Design the body of a hook that rolls along the top of a curtain rod. The rod touches two rollers on flanks that fall 29° to front and rear from a common ridge. Datum: that ridge; distances run along a flank and square to it.

- Each roller is 14 mm across and 18 long, with a 1.5 boss at each end. It lies from 1.8 to 19.8 along, its axis 7 above the flank. It turns on a pin 2.5 × 28 that starts at −2.2.
- A cap 26.4 wide closes the top; its rim stands 16 above the flanks, on a weld ridge 0.5 wide and 0.25 high that is then melted down.
- An arm enters at the rear end: a tongue 5 thick, underside 6.5 above the flank, tip 28.5 level from the ridge. Its 2 mm pin hole is 38.6 along and 9.3 above. From 34.3 along, the arm turns down and in under the hook.
- The rod pushes up with 25 N; the arm holds down. A curtain ring pushes the side with 10 N.
- Living rooms. 200,000 a year.

The carrier is ABS, like the cap, so that the two can be welded. It is an open trough 29 mm wide with round ends, bent over the ridge to follow both flanks.

Pins and rollers are laid in from above. The pins rest in cradles on a central spine, and the cap then traps them. The rod therefore pushes against the cap, whose ledge is 1 mm wide: 25 N on 197 × 0.5 mm of seam is 0.25 MPa.

The rollers stand 3 mm out of the underside, so the rod never rubs on the carrier.

The rod's push levers on the arm. At the tongue's tip the floor bears 25 × 38 / 9.6 = 99 N, and the pin about 80 N. The pin passes through two lugs, each 3.5 mm thick: 80 / (2 × 3.5 × 2) = 6 MPa. Creep there is to be tested.

The mould draws upward; two slides form the lugs and their hole.

CAD program (CadQuery, mm):

```python
"""Hook carrier.

The origin lies on the ridge: x along the rod, y to the rear, z up. On a leg, s runs along the flank,
and t upward from the foot of the band, which lies BEND_R = 5 above the flank: the brief's heights are t + 5.
"""

import math
import cadquery as cq

DRAFT = 0.6
PLAY = 0.2  # a side, between mouldings that slide or pass
WELD_H = 0.25
FRONT, REAR = -1, 1
BOTH = (1, -1)
HOOK_W = 29
VEE = 29
LEG = 22.5
BEND_R = 5
BAND_H = 12
CAP_W = 26.4
BELLY_H = 2
BELLY_W = 21
BAND_RIM_R, BAND_FOOT_R, BELLY_R = 0.5, 1.2, 2
CAP_SEAT = 11
CAP_LEDGE = 1
ROLLER_D = 14
ROLLER_L = 18
ROLLER_S = 10.8
ROLLER_T = 2
ROLLER_BOSS = 1.5
AXLE_D, AXLE_L, AXLE_S = 2.5, 28, -2.2
SPINE_W = 8
SPINE_T = 3.1
APEX_Y = 2.1
KNUCKLE_S, KNUCKLE_T, KNUCKLE_D, KNUCKLE_PIN_D = 38.6, 4.3, 5.6, 2
KNUCKLE_W = 12  # over both lugs of the clevis
TONGUE_Y, TONGUE_T, TONGUE_SEAT = 28.5, 5, 1.5  # tip, thickness and underside of the arm inside the hook
THROAT_S, THROAT_R = 38.2, 3  # where the arm turns in under the hook
SEAT_T = ROLLER_T - AXLE_D / 2
SLANT = math.cos(math.radians(VEE))


def spread(length):
    """How much a drafted feature widens over that length."""
    return 2 * length * math.tan(math.radians(DRAFT))


def rib(tip, way, size, length):
    """A drafted rib or pocket: size (x, y) at its tip, and wider along way, up (1) or down (-1)."""
    x, y, z = tip
    root = cq.Plane(origin=(x, y, z + way * length), xDir=(1, 0, 0), normal=(0, 0, -way))
    return cq.Workplane(root).rect(*(side + spread(length) for side in size)).extrude(length, taper=DRAFT)


def on_leg(s, t, rise=0):
    """y and z of a point of a hook's rear leg, from the centre of its bend."""
    turn = math.radians(VEE)
    return s * math.cos(turn) + (t + BEND_R) * math.sin(turn), rise - s * math.sin(turn) + (t + BEND_R) * math.cos(turn)


def roof(t):
    """All that lies under both legs of a hook at the level t."""
    y, z = on_leg(60, t)
    return (
        cq.Workplane("YZ")
        .polyline([(0, (t + BEND_R) / SLANT), (-y, z), (-y, -60), (y, -60), (y, z)])
        .close()
        .extrude(HOOK_W, both=True)
    )


def across_leg(s):
    """The workplane square to the rear leg at s: x across, y = t."""
    normal = (0, -SLANT, math.sin(math.radians(VEE)))
    return cq.Workplane(cq.Plane(origin=(0, *on_leg(s, 0)), xDir=(1, 0, 0), normal=normal))


def vee(half):
    """Sweeps a half section (x across, y = t) over the bend and down both legs, and turns it round their ends."""
    start = across_leg(0).placeSketch(half)
    bend = start.revolve(VEE, (0, -BEND_R, 0), (1, -BEND_R, 0))
    leg = start.extrude(-LEG)
    end = across_leg(LEG).placeSketch(half).revolve(90, (0, 0, 0), (0, 1, 0))
    return bend.union(leg).union(end).mirror("YZ", union=True).mirror("XZ", union=True)


def roller_pocket(side):
    thrust = ROLLER_S + ROLLER_L / 2 + ROLLER_BOSS + PLAY
    corners = [(APEX_Y + 0.1, 0), on_leg(thrust, -2 * BELLY_H), on_leg(thrust, BAND_H), (APEX_Y - 0.2, BAND_H + BEND_R)]
    return (
        cq.Workplane("YZ")
        .polyline([(side * y, z) for y, z in corners])
        .close()
        .extrude(ROLLER_D / 2 + 0.5, both=True)
    )


def arm_seat(side):
    """The slot for the arm's tongue; in the front leg it is only a core."""
    length = 20 if side == REAR else 4
    slot = rib((0, side * (TONGUE_Y - PLAY + length / 2), -16), 1, (TONGUE_T + 0.05, length), 30)
    return slot.cut(roof(TONGUE_SEAT))


def clevis_gap():
    """Opens the hook's floor from where the arm's throat leaves it."""
    return rib((0, on_leg(THROAT_S - THROAT_R - 1, TONGUE_SEAT)[0] + 5, -16), 1, (TONGUE_T + 0.05, 10), 30)


w, belly = HOOK_W / 2, BELLY_W / 2
outside = cq.Sketch().polygon(
    [(0, -BELLY_H), (belly, -BELLY_H), (belly + BELLY_H, 0), (w - 0.2, 0), (w, BAND_H), (0, BAND_H), (0, -BELLY_H)]
)
for corner, radius in (((w, BAND_H, 0), BAND_RIM_R), ((w, 0, 0), BAND_FOOT_R), ((belly, -BELLY_H, 0), BELLY_R)):
    outside = outside.vertices(cq.selectors.NearestToPointSelector(corner)).fillet(radius).reset()

ledge, seat = CAP_W / 2 - CAP_LEDGE, CAP_SEAT - WELD_H
hollow = cq.Sketch().polygon(
    [
        (0, 0),
        (belly - 0.7, 0),
        (ledge - 0.2, 2),
        (ledge, seat),
        (CAP_W / 2 + PLAY, seat),
        (CAP_W / 2 + PLAY, BAND_H + 1),
        (0, BAND_H + 1),
        (0, 0),
    ]
)

spine = rib((0, 0, BAND_H), -1, (SPINE_W - 0.3, 4 * HOOK_W), HOOK_W).intersect(roof(SPINE_T))
room = vee(hollow).cut(spine)
cradles = (
    cq.Workplane()
    .box(AXLE_D + PLAY, 2 * on_leg(AXLE_S + AXLE_L + PLAY, SEAT_T + AXLE_D)[0], HOOK_W)
    .cut(roof(SEAT_T))
)

knuckle = (
    cq.Workplane("YZ")
    .moveTo(*on_leg(KNUCKLE_S - 1, KNUCKLE_T))
    .slot2D(2 + KNUCKLE_D, KNUCKLE_D, -VEE)
    .extrude(KNUCKLE_W / 2, both=True)
)
knuckle_pin = (
    cq.Workplane("YZ")
    .moveTo(*on_leg(KNUCKLE_S, KNUCKLE_T))
    .circle(KNUCKLE_PIN_D / 2)
    .extrude((KNUCKLE_W + 1) / 2, both=True)
)

carrier = vee(outside).union(knuckle).cut(room)
for side in BOTH:
    carrier = carrier.cut(roller_pocket(side))
carrier = (
    carrier.cut(cradles)
    .cut(arm_seat(FRONT))
    .cut(arm_seat(REAR))
    .cut(clevis_gap())
    .cut(knuckle_pin)
)

result = carrier
```
